This part bolts a servo motor to a robot arm and carries its fixed shaft bearing. Depths run back from the mounting face.

- Arm: pilot 114.3 h7, 3 mm high; flange 180 mm square; four M12 on a 200 mm circle at 45°, with 24 mm washers at 40 kN each. It must push off a tight pilot.
- Bearing sleeve: 89.09 mm outside, depth 12 to 30.7. Its clamp plate has six M4 on a 97 mm circle, entering 7.5 mm.
- Oil seal: 62 mm outside, depth 1.5 to 9.5.
- Motor frame: 172 mm tube seated at depth 18, with a spigot 165.9 mm across and 5 long, and an O-ring of 1.5 mm cord.
- Four M10 tie bolts on a 184 mm circle at 30°; 16 mm heads seated at depth 11.
- Winding: behind depth 22, stay within 109 mm diameter, and behind depth 27 within 107 mm.
- Loads: 2.0 kN across and 660 N along at the bearing; 66 N m.
- 12,000 a year.

Bosses, pockets and a bearing hub in one piece, 12,000 times a year, point to die casting in A380. The pilot, mounting face, frame register, and seal and sleeve seats are then turned, because the casting's draft would spoil them.

To save metal I core the back, leaving a 5.5 mm skin in front, which thins to about 2.5 mm where the recess inside the pilot meets the bearing hub. Twelve ribs, 3 mm wide at their crests, join the bearing hub to the frame's register and carry the 2.0 kN outward.

The corners are cored too, but not under the M12 washers. A 24 mm washer round a 13.5 mm hole bears on 309 mm², so 40 kN makes 130 MPa. The bosses therefore stay solid over the washer's full width, but for 0.8 mm at its rim, where a jacking hole cuts in and takes about 2 of the 309 mm².

Pockets 18.5 mm wide and 11 deep sink the tie bolts' 10 mm high heads 1 mm below the face. Four M6 holes near the corners take jacking screws. The M12 washers cover the edges of these holes, so they come off first, with the motor held. An O-ring rebate 1.2 mm deep at the register squeezes the 1.5 mm cord by a fifth.

The part in CadQuery (millimetres):

```python
"""Front bracket."""

import math

import cadquery as cq

STOCK = 0.5  # on die-cast faces that are machined
DRAFT, CORE_DRAFT, BLEND = 1.2, 2.5, 0.8
LEAD_IN = 0.5
PITCH = {3: 0.5, 4: 0.7, 6: 1.0, 8: 1.25, 10: 1.5}
CLEARANCE = {3: 3.4, 4: 4.5, 6: 6.6, 10: 11}
FLANGE, FLANGE_T, CORNER_R = 180, 18, 28
PILOT_R, PILOT_H = 114.3 / 2, 3
MOUNT_R, MOUNT_D, MOUNT_CORE_D = 100, 13.5, 12.6
JACK_R, JACK_ANGLE, JACK_M, JACK_CORE_D = 101.75, 53, 6, 4.4
RELIEF_R0, RELIEF_R1, RELIEF_DEPTH = 61.75, 77.5, 0.8
RECESS_R, RECESS_FLOOR_R, RECESS_Z = 51.75, 47.5, 6
BOSS_R, BOSS_FOOT_R, BOSS_Z = 37, 38, 1
RIB_W, RIB_FOOT_W, RIB_ANGLE = 17, 18.5, 30
TIE_R = 92
TIE_ANGLE = 30
TIE_M = 10
POCKET_W, POCKET_Z = 18.5, 11
SKIN, RIM, JACK_BOSS_R, CORED_FROM = 5.5, 2.6, 6, 19  # the flange's back is cored
BOSS_WEB, BOSS_WEB_ANGLE = 3, -70  # the angle is that of the web to the tie pocket's wall
MOUNT_BOSS_R = 12  # solid under an ISO 7089 M12 washer, but for the jacking hole's edge: 130 MPa at a preload of 40 kN
SEAL_R, SEAL_W, SEAL_Z = 31, 8, 1.5
SEAL_STOP_R = 29.5
FRONT_BEARING_R = 42.5
FRONT_BEARING_W = 19
FRONT_BEARING_Z = 12
SLEEVE_WALL = 2
HUB_R = 49
CLAMP_Z, CLAMP_NIP = FRONT_BEARING_Z + FRONT_BEARING_W, 0.3  # the outer ring stands proud under the plate; the narrowest bearing of ISO 492 in the deepest seat leaves 0.13
HUB_Z = CLAMP_Z - CLAMP_NIP
CLAMP_T = 2.5
CLAMP_SCREW_R = 48.5
CLAMP_M, CLAMP_SCREW_L, CLAMP_SCREWS, CLAMP_BOSS_R = 4, 10, 6, 3.7
BACK_RIB_W, BACK_RIBS, HOLLOW_L, HOLLOW_W = 3, 12, 8.5, 11
FRAME_R = 86
FRONT_SPIGOT_L = 5
JOINT_R = 83
END_PLAY = 0.3
GLAND_DEPTH = 1.2
GLAND_W = 2
GLAND_EDGE = 0.2


def polar(radius, angle):
    return radius * math.cos(math.radians(angle)), radius * math.sin(math.radians(angle))


def slope(height, angle=DRAFT):
    """How far a drafted wall leans over its height."""
    return height * math.tan(math.radians(angle))


def rounded(length, width, radius):
    """A sketch of a rectangle with rounded corners."""
    return cq.Sketch().rect(length, width).vertices().fillet(radius).reset()


def turned(*corners):
    """A solid turned about the axis, from corners (radius, z); a third number rounds that corner."""
    points = [corner[:2] for corner in corners]
    half = cq.Sketch().polygon(points + points[:1])
    for u, v, radius in (corner for corner in corners if len(corner) == 3):
        half = half.vertices(cq.selectors.NearestToPointSelector((u, v, 0))).fillet(radius).reset()
    return cq.Workplane("XZ").placeSketch(half).revolve(360, (0, 0, 0), (0, 1, 0))


def gland(radius, z, way):
    """Corners of a register's mouth at z: the O-ring's rebate, and the spigot's lead-in; way points into the bore."""
    return [(radius + GLAND_W + GLAND_EDGE, z), (radius + GLAND_W, z + way * GLAND_EDGE), (radius + GLAND_W, z + way * GLAND_DEPTH),
            (radius + GLAND_EDGE, z + way * GLAND_DEPTH), (radius, z + way * (GLAND_DEPTH + GLAND_EDGE))]


def around(radius, count, start, z=0, forward=False):
    """Places on a bolt circle; their Z points rearward, or forward."""
    return [cq.Location((0, 0, 0), (0, 0, 1), start + 360 * k / count)
            * cq.Location((radius, 0, z))
            * cq.Location((0, 0, 0), (1, 0, 0), 180 if forward else 0) for k in range(count)]


def placed(tool, places):
    """Copies of a tool, one at each place."""
    return cq.Workplane().newObject([solid.moved(place) for place in places for solid in tool.vals()])


def tap_depths(size, engaged):
    """Depth of thread and of the drilled core for a screw that enters so far."""
    return engaged + 1.5 * PITCH[size], engaged + 3.5 * PITCH[size]


def tap_drill(size):
    return round(size - PITCH[size] + 0.001, 1)


def tapped(size, engaged, mouth=0.3):
    """A blind tapped hole, mouth at the origin, going down."""
    thread, depth = tap_depths(size, engaged)
    r, core = size / 2, tap_drill(size) / 2
    return turned((0, 0), (r + mouth, 0), (r, -mouth), (r, -thread), (core, -thread), (core, -depth),
                  (0, -depth - core / math.tan(math.radians(59))))


def drilled(diameter, depth, mouth=0.3):
    """A plain hole with a chamfered mouth at the origin, going down."""
    r = diameter / 2
    return turned((0, 0), (r + mouth, 0), (r, -mouth), (r, -depth), (0, -depth))


def pin(diameter, length, angle=2):
    """A drafted boss or core pin that stands on the origin."""
    return cq.Workplane(obj=cq.Solid.makeCone(diameter / 2, diameter / 2 - slope(length, angle), length))


def dished(outline, depth, radius=1, angle=CORE_DRAFT):
    """A cored pocket with a rounded floor."""
    return outline.extrude(depth, taper=angle).faces(">Z" if depth > 0 else "<Z").edges().fillet(radius)


def recess():
    """The hollow inside the pilot, round the seal boss and its three ribs."""
    hollow = turned((0, -PILOT_H), (RECESS_R, -PILOT_H), (RECESS_FLOOR_R, RECESS_Z), (BOSS_FOOT_R, RECESS_Z), (BOSS_R, BOSS_Z), (0, BOSS_Z))
    rib = (
        cq.Workplane("YZ")
        .polyline([(-RIB_W / 2, BOSS_Z), (RIB_W / 2, BOSS_Z), (RIB_FOOT_W / 2, RECESS_Z), (-RIB_FOOT_W / 2, RECESS_Z)])
        .close()
        .extrude(PILOT_R)
    )
    for angle in range(RIB_ANGLE, 360, 120):
        hollow = hollow.cut(rib.rotate((0, 0, 0), (0, 0, 1), angle))
    # All edges above the mouth but the cones' seams, which lie at y = 0
    return hollow.edges().filter(lambda e: e.BoundingBox().zmin > BOSS_Z - 0.1 and abs(e.Center().y) > 0.1).fillet(1.2)


def back_hollow():
    """The hollow between the bearing hub and the frame's register, with its ribs"""
    back, hub_end, mouth_r, top = FLANGE_T + STOCK, CLAMP_Z + STOCK, JOINT_R - 0.3, FLANGE_T - FRONT_SPIGOT_L - 1
    foot = BACK_RIB_W / 2 + slope(top - SKIN, CORE_DRAFT)
    hollow = turned((HUB_R, hub_end), (HUB_R + slope(hub_end - SKIN, 3), SKIN), (mouth_r - slope(back - SKIN, 2), SKIN), (mouth_r + slope(hub_end - back, 2), hub_end))
    rib = (
        cq.Workplane("YZ")
        .polyline([(-foot, SKIN), (-BACK_RIB_W / 2, top), (BACK_RIB_W / 2, top), (foot, SKIN)])
        .close()
        .extrude(FLANGE / 2)
    )
    for angle in range(180 // BACK_RIBS, 360, 360 // BACK_RIBS):
        hollow = hollow.cut(rib.rotate((0, 0, 0), (0, 0, 1), angle))
    return hollow.edges().filter(lambda e: e.BoundingBox().zmax < top + 0.1).fillet(BLEND)


def tie_pocket():
    """The pocket for a tie bolt's head, open to the flange's edge."""
    x, y = polar(TIE_R, TIE_ANGLE)
    mouth = cq.Workplane("XY", origin=(x + POCKET_W / 2, y, -STOCK)).slot2D(2 * POCKET_W, POCKET_W)
    return dished(mouth, POCKET_Z + STOCK, 0.7)


def pocket_wall():
    """The wall behind a tie pocket, where it bulges into the hollow back"""
    wall = pin(POCKET_W + 2 * RIM + 1, FLANGE_T - FRONT_SPIGOT_L + 1 - SKIN)
    return placed(wall, around(TIE_R, 1, TIE_ANGLE, SKIN - 1)).intersect(cq.Workplane().cylinder(2 * FLANGE_T, JOINT_R + 1))


def corner_coring():
    """The pockets in the back of one corner of the flange; its two bosses stay tied to ring and rim"""
    back, inside, (x, y) = FLANGE_T + STOCK, FLANGE - 2 * RIM, polar(TIE_R, TIE_ANGLE)
    mount_x, mount_y = polar(MOUNT_R, 45)
    jack_x, jack_y = polar(JACK_R, JACK_ANGLE)
    web_x, web_y = polar((MOUNT_BOSS_R + RIM) / 2, BOSS_WEB_ANGLE)
    pockets = (
        rounded(inside, inside, CORNER_R - RIM)
        .push([(CORED_FROM + FLANGE / 2, CORED_FROM + FLANGE / 2)])
        .rect(FLANGE, FLANGE, mode="i")
        .reset()
        .circle(FRAME_R + STOCK, mode="s")
        .push([(x + POCKET_W / 2, y)])
        .slot(POCKET_W, POCKET_W + 2 * RIM, mode="s")
        .reset()
        .push([(mount_x, mount_y)])
        .circle(MOUNT_BOSS_R, mode="s")
        .rect(2 * (MOUNT_BOSS_R + RIM), BOSS_WEB, angle=45, mode="s")
        .reset()
        .push([(mount_x + web_x, mount_y + web_y)])
        .rect(MOUNT_BOSS_R + RIM, BOSS_WEB, angle=BOSS_WEB_ANGLE, mode="s")
        .reset()
        .push([(jack_x, jack_y)])
        .circle(JACK_BOSS_R, mode="s")
        .reset()
        .push([(jack_x, jack_y + JACK_BOSS_R)])
        .rect(BOSS_WEB, 2 * JACK_BOSS_R, mode="s")
        .reset()
        .clean()
    )
    rounding, lean = 1.3, slope(back - SKIN, 2)
    coring = []
    for pocket in pockets:
        for core in pocket.outerWire().offset2D(-rounding):
            mouth = core.offset2D(rounding)[0].moved(cq.Location((0, 0, back)))
            bottom = core.offset2D(rounding - lean)[0].moved(cq.Location((0, 0, SKIN)))
            solid = cq.Workplane(obj=cq.Solid.makeLoft([mouth, bottom], True))
            coring.append(solid.faces("<Z").edges().fillet(0.6).val())
    return cq.Workplane().newObject(coring)


def front_bracket_casting():
    """As it leaves the die, which parts at the back of the flange."""
    back, hub_end = FLANGE_T + STOCK, CLAMP_Z + STOCK
    seat_r, seat_z, seal_r, seal_z = FRONT_BEARING_R + SLEEVE_WALL - 0.3, FRONT_BEARING_Z + STOCK, SEAL_R - STOCK, SEAL_Z + SEAL_W - STOCK
    part = (
        cq.Workplane("XY", origin=(0, 0, back))
        .placeSketch(rounded(FLANGE, FLANGE, CORNER_R))
        .extrude(-back - STOCK, taper=DRAFT)
    )
    # Pilot and relief ring
    part = part.union(turned((0, -PILOT_H), (PILOT_R + STOCK, -PILOT_H), (PILOT_R + 2 * STOCK, -STOCK, STOCK), (RELIEF_R0 - 1, -STOCK), (RELIEF_R0 - 1, 0), (0, 0)))
    part = part.cut(turned((RELIEF_R0 - STOCK, -STOCK), (RELIEF_R0 + RELIEF_DEPTH, RELIEF_DEPTH, 1), (RELIEF_R1 - RELIEF_DEPTH, RELIEF_DEPTH, 1),
                           (RELIEF_R1 + STOCK, -STOCK)))
    # Hollow back, bearing hub with its screw bosses, and ribs
    part = part.union(turned((0, SKIN), (HUB_R + 2, SKIN), (HUB_R + 2, hub_end), (0, hub_end)))
    part = part.cut(back_hollow())
    boss = pin(2 * (CLAMP_BOSS_R + slope(hub_end - SKIN)), hub_end - SKIN, DRAFT)
    part = part.union(placed(boss, around(CLAMP_SCREW_R, CLAMP_SCREWS, 0, SKIN)))
    # The upright edges between hub and bosses; the blend runs on round each boss's foot
    part = part.edges().filter(lambda e: e.BoundingBox().zlen > 10 and math.hypot(e.Center().x, e.Center().y) < HUB_R + 1).fillet(BLEND)
    part = part.cut(recess())
    part = part.union(placed(pocket_wall(), around(0, 4, 0)))
    part = part.cut(placed(corner_coring(), around(0, 4, 0)))
    # Cored bores, and the hollows behind the three ribs
    part = part.cut(turned((0, 0), (seal_r, 0), (seal_r - slope(SEAL_W, CORE_DRAFT), seal_z, BLEND), (SEAL_STOP_R - STOCK, seal_z), (SEAL_STOP_R - 1.5 * STOCK, seat_z),
                           (seat_r - slope(FRONT_BEARING_W, 1.5), seat_z, STOCK), (seat_r, hub_end), (0, hub_end)))
    hollow = (
        cq.Workplane("XY", origin=(FRONT_BEARING_R + STOCK - HOLLOW_L / 2, 0, seat_z))
        .placeSketch(rounded(HOLLOW_L, HOLLOW_W, 2))
    )
    part = part.cut(placed(dished(hollow, SKIN - seat_z), around(0, 3, RIB_ANGLE)))
    for radius, angle, diameter in ((MOUNT_R, 45, MOUNT_CORE_D), (JACK_R, JACK_ANGLE, JACK_CORE_D)):
        part = part.cut(placed(pin(diameter, back + STOCK, 1.5), around(radius, 4, angle, -STOCK)))
    return part.cut(placed(tie_pocket(), around(0, 4, 0)))


floor, seat_r, seal_end = FLANGE_T - FRONT_SPIGOT_L - END_PLAY, FRONT_BEARING_R + SLEEVE_WALL, SEAL_Z + SEAL_W
part = front_bracket_casting()
# Flange face and pilot
part = part.cut(turned((FLANGE, 0), (PILOT_R, 0), (PILOT_R, LEAD_IN - PILOT_H), (PILOT_R - LEAD_IN, -PILOT_H), (FLANGE, -PILOT_H)))
# Back face, register for the frame, and hub face
part = part.cut(turned((FLANGE, FLANGE_T), *gland(JOINT_R, FLANGE_T, -1), (JOINT_R, floor), (RELIEF_R1, floor), (RELIEF_R1, HUB_Z), (0, HUB_Z), (0, CLAMP_Z + 1),
                       (FLANGE, CLAMP_Z + 1)))
# Seats of the seal and the bearing sleeve
part = part.cut(turned((0, BOSS_Z), (SEAL_R + LEAD_IN, BOSS_Z), (SEAL_R, BOSS_Z + LEAD_IN), (SEAL_R, seal_end), (SEAL_STOP_R, seal_end),
                       (SEAL_STOP_R, FRONT_BEARING_Z), (seat_r, FRONT_BEARING_Z), (seat_r, HUB_Z - LEAD_IN), (seat_r + LEAD_IN, HUB_Z), (0, HUB_Z)))
part = part.cut(placed(drilled(MOUNT_D, FLANGE_T), around(MOUNT_R, 4, 45, forward=True)))
part = part.cut(placed(drilled(JACK_M, FLANGE_T), around(JACK_R, 4, JACK_ANGLE, forward=True)))
part = part.cut(placed(drilled(CLEARANCE[TIE_M], FLANGE_T - POCKET_Z), around(TIE_R, 4, TIE_ANGLE, FLANGE_T)))
part = part.cut(placed(tapped(CLAMP_M, CLAMP_SCREW_L - CLAMP_T), around(CLAMP_SCREW_R, CLAMP_SCREWS, 0, HUB_Z)))

result = part
```
